On a tracked robot, this rotating sleeve joins a track wheel to its bearings and lets a separate 28.575 mm shaft pass through its middle. From the inner face of the inboard bearing, outwards: two 45 × 75 × 16 ball bearings at 0 to 16 and 28 to 44 mm, a lip seal for 52 mm at 45 to 53, two wheels with 45.1 bores stacked from 79 to 105 and clamped by six M6 screws on a 72 circle, and a thrust washer against the sleeve's end at 116; inboard, a sprocket hub with a 45 bore and a keyway 14 wide fills -14 to 0 and must be kept on. The outer end also holds the shaft's needle bearing, 34.925 × 19.05, and a seal 4 wide; the sprocket brings up to 120 N m, water and grit stand outside the seal, and 160 are needed a year.

Nearly everything here is round and on one axis, so the sleeve is turned in two chuckings.

The journal is 45.01 mm, a light press in the bearings. It steps up to 52 at 44 mm, which makes both the outboard bearing's shoulder and the seal's land. Bare 7075 is too soft for that land: grit at the lip would groove it, and the seal would leak. So the land is hard-anodised, 0.05 thick, and polished to finish at 52 mm. Half of the layer grows outwards, so the land is turned to 51.95 first. The journal, the needle bearing's seat, the key's seat and the threads are masked. The wheels' spigot needs no mask: the layer brings it to 45.06, and their bores are 45.1. An 88 mm flange, 8 thick, takes the wheels' screws, and the 45 mm spigot beyond it centres both wheels.

The 30 mm bore clears the shaft by 0.7 a side, and opens to 34.89 at the outer end to grip the needle bearing.

The key decides the material. Its seat is 4.1 deep and leaves only 3.4 mm of wall. At 120 N m its side bears about 120,000 / 19.9 / (14 × 3) = 144 MPa, which 7075 takes with ease. A groove just inboard of the sprocket holds a standard circlip.

The model, in CadQuery:

```python
"""Wheel sleeve. z runs outwards along its axis; the inboard bearing's inner face, from which the brief counts, is at z = 150."""

import cadquery as cq

BEARINGS = {"6009": (45, 75, 16)}
JOURNALS = {number: round(bore + 0.01, 2) for number, (bore, _, _) in BEARINGS.items()}  # k5
SEALS = {"Sleeve seal": (52, 75, 8)}
HUB_BEARING_Z = (150, 178)
SLEEVE_Z = (131.5, 266)
SLEEVE_FLANGE_Z = (221, 229)
SLEEVE_CLIP_Z = 136
NEEDLE_SEAT = 34.89
NEEDLE_LONG = 19.05

NEEDLE_Z = SLEEVE_Z[1] - 4.5 - NEEDLE_LONG  # the shaft's seal, 4 wide, lies outside the needle bearing, with 0.5 of room
SLEEVE_KEY, SLEEVE_KEY_SUNK, SLEEVE_KEY_CORNER = (14, 6, 14), 4.1, 3.2  # DIN 6885-3
SLEEVE_KEY_Z = (SLEEVE_CLIP_Z + HUB_BEARING_Z[0]) / 2


def make_wheel_sleeve():
    """The seal's land is drawn at its finished size, hard-anodised and polished."""
    d, (z0, z1), shoulder, land = JOURNALS["6009"], SLEEVE_Z, HUB_BEARING_Z[1] + BEARINGS["6009"][2], SEALS["Sleeve seal"][0]
    f0, f1 = SLEEVE_FLANGE_Z
    section = [
        (15, z0 + 0.5), (15.5, z0),
        (d / 2 - 0.8, z0), (d / 2, z0 + 0.8),
        (d / 2, SLEEVE_CLIP_Z - 1.85), (42.5 / 2, SLEEVE_CLIP_Z - 1.85), (42.5 / 2, SLEEVE_CLIP_Z), (d / 2, SLEEVE_CLIP_Z),  # DIN 471 groove
        (d / 2, shoulder), (land / 2 - 0.8, shoulder), (land / 2, shoulder + 0.8),
        (land / 2, f0), (43.5, f0), (44, f0 + 0.5), (44, f1 - 0.5), (43.5, f1), (d / 2, f1),
        (d / 2, z1 - 0.8), (d / 2 - 0.8, z1),
        (NEEDLE_SEAT / 2 + 0.5, z1), (NEEDLE_SEAT / 2, z1 - 0.5),
        (NEEDLE_SEAT / 2, NEEDLE_Z), (15, NEEDLE_Z),
    ]
    sleeve = cq.Workplane("XZ").polyline(section).close().revolve(360, (0, 0), (0, 1))

    wheel_screws = cq.Workplane("XY", origin=(0, 0, f0)).polarArray(72 / 2, 0, 360, 6).circle(6 / 2).extrude(f1 - f0)

    keyseat = (
        cq.Workplane("YZ", origin=(d / 2 - SLEEVE_KEY_SUNK, 0, SLEEVE_KEY_Z))
        .rect(SLEEVE_KEY[0], SLEEVE_KEY[2] + 2 * SLEEVE_KEY_CORNER)
        .extrude(SLEEVE_KEY_SUNK + 1)
        .edges("|X")
        .fillet(SLEEVE_KEY_CORNER)
    )
    return sleeve.cut(wheel_screws).cut(keyseat)


result = make_wheel_sleeve()
```
